This is the floor of a small round housing that holds a drone's satellite receiver and compass above its rear deck.

Datum: the tops of the three posts that it stands on, z up, on the housing's axis.

- Posts: 8 mm in diameter, tapped M3, equally spaced on a 44 mm circle. Screw heads sit inside.
- Receiver, 32 g, glued to the floor: foot 34 mm in diameter and 4 mm high, then a 54 mm disc over the screw heads.
- A lead comes up the middle; its plug needs a 12 mm hole.
- The cover's rim sits at z = 12. It is 71.4 mm outside and 67.4 mm inside, narrowing to 66.5 mm inside 3 mm further up, and is glued on.
- Nothing magnetic. Sun, rain and vibration.
- 120 a year.

Loads are tiny; what matters is weather, a non-magnetic material and a good joint with the cover. At 120 a year a mould would not pay, so it is printed in ASA, which stands sunlight.

It prints on its flat floor. The outer edge rises 5 mm while it spreads 4 mm, about 39° from upright, so it needs no support. The floor is 3 mm thick, enough to take the three screws, and their heads stay below the receiver's disc.

The wall is 72 mm across and ends at z = 12 in a flat shoulder for the cover. Inside it a lip rises 3 mm further. The lip tapers from 67 to 66.2 mm, following the cover's bore with about 0.2 mm a side for glue. It centres the cover and makes rain climb a step before it can get in.

The model, in CadQuery:

```python
"""Puck base."""

from math import cos, radians, sin
import cadquery as cq

CLEAR = {2.5: 2.9, 3: 3.4, 4: 4.5, 5: 5.5}
PUCK_D = 72
PUCK_SEAM = 12
PUCK_WALL = 2
PUCK_PCD = 44
PUCK_WAY_D = 12


def polar(r, angle):
    return r * cos(radians(angle)), r * sin(radians(angle))


PUCK_POSTS = [polar(PUCK_PCD / 2, a) for a in (270, 30, 150)]

r, inner = PUCK_D / 2, PUCK_D / 2 - 2 * PUCK_WALL
base = (
    cq.Workplane("XZ")
    .polyline([
        (0, 0),
        (r - 4, 0),
        (r, 5),
        (r, PUCK_SEAM),
        (r - PUCK_WALL - 0.5, PUCK_SEAM),
        (r - PUCK_WALL - 0.9, PUCK_SEAM + 3),
        (inner - 0.5, PUCK_SEAM + 3),
        (inner - 0.5, 3),
        (0, 3),
    ])
    .close()
    .revolve(360, (0, 0), (0, 1))
    .faces(">Z")
    .workplane(origin=(0, 0, 0))
    .pushPoints(PUCK_POSTS)
    .hole(CLEAR[3])
    .pushPoints([(0, 0)])
    .hole(PUCK_WAY_D)
)

result = base
```
